Forty times a year we need the beam of a manipulator's forearm, which swings level about an upright elbow. With the elbow's axis as x = 0, a round pad of 165 mm diameter sits on its top there. The end swivel's axis is at x = 1,000, where a plate reaching 95 mm round that axis lies against its underside. The tip carries 2,900 N, plus 800 N m from the tool's overhang and pushes at its handles, which may bend or twist the beam. A 16 mm hose bundle comes down the elbow's axis through a 45 mm passage and must leave underneath, short of the swivel's plate. Brake parts sweep over the beam 8 mm above the pad's lower face.

Bending and twist together call for a closed section, and one that also hides the hoses. I saw it from rectangular S355 tube, 120 wide, 100 high and 10 thick, to 1,165 mm. At the pad's edge the moment is 2,900 × 0.92 + 800 = 3.5 kN m; over about 103 cm³ that is 34 N/mm². The tip sinks less than 1 mm under the 2,900 N, so stiffness is good too.

The tube starts 100 mm behind the elbow's axis, 17 mm past the pad, and ends 65 mm beyond the swivel's. The flat top stays under the brake parts. Two 45 mm holes are milled: one in the top at x = 0, in line with the passage, and one in the bottom at x = 850, 32 mm short of the swivel's plate, where the moment is down to about 1.2 kN m.

CAD program (OpenSCAD, mm):

```openscad
// Forearm tube.

$fn = 96;

FOREARM_L = 1000;
HOSE_HOLE = 45;
FOREARM_W = 120;
FOREARM_H = 100;
FOREARM_WALL = 10;
FOREARM_ENDS = [100, 65];
FOREARM_HOSE_X = 850;

eps = 0.01;

module rounded_rectangle(width, height, radius) {
    offset(r = radius)
        square([width - 2 * radius, height - 2 * radius], center = true);
}

// A hollow section after EN 10219: the outside corner radius is twice the wall.
module box_section(width, height, wall) {
    difference() {
        rounded_rectangle(width, height, 2 * wall);
        rounded_rectangle(width - 2 * wall, height - 2 * wall, wall);
    }
}

difference() {
    translate([-FOREARM_ENDS[0], 0, 0])
        rotate([90, 0, 90])
            linear_extrude(height = FOREARM_L + FOREARM_ENDS[0] + FOREARM_ENDS[1])
                box_section(FOREARM_W, FOREARM_H, FOREARM_WALL);

    for (p = [[0, 0, FOREARM_H / 2], [FOREARM_HOSE_X, 0, -FOREARM_H / 2]])
        translate(p)
            cylinder(h = 2 * FOREARM_WALL + 2 * eps, d = HOSE_HOLE, center = true);
}
```
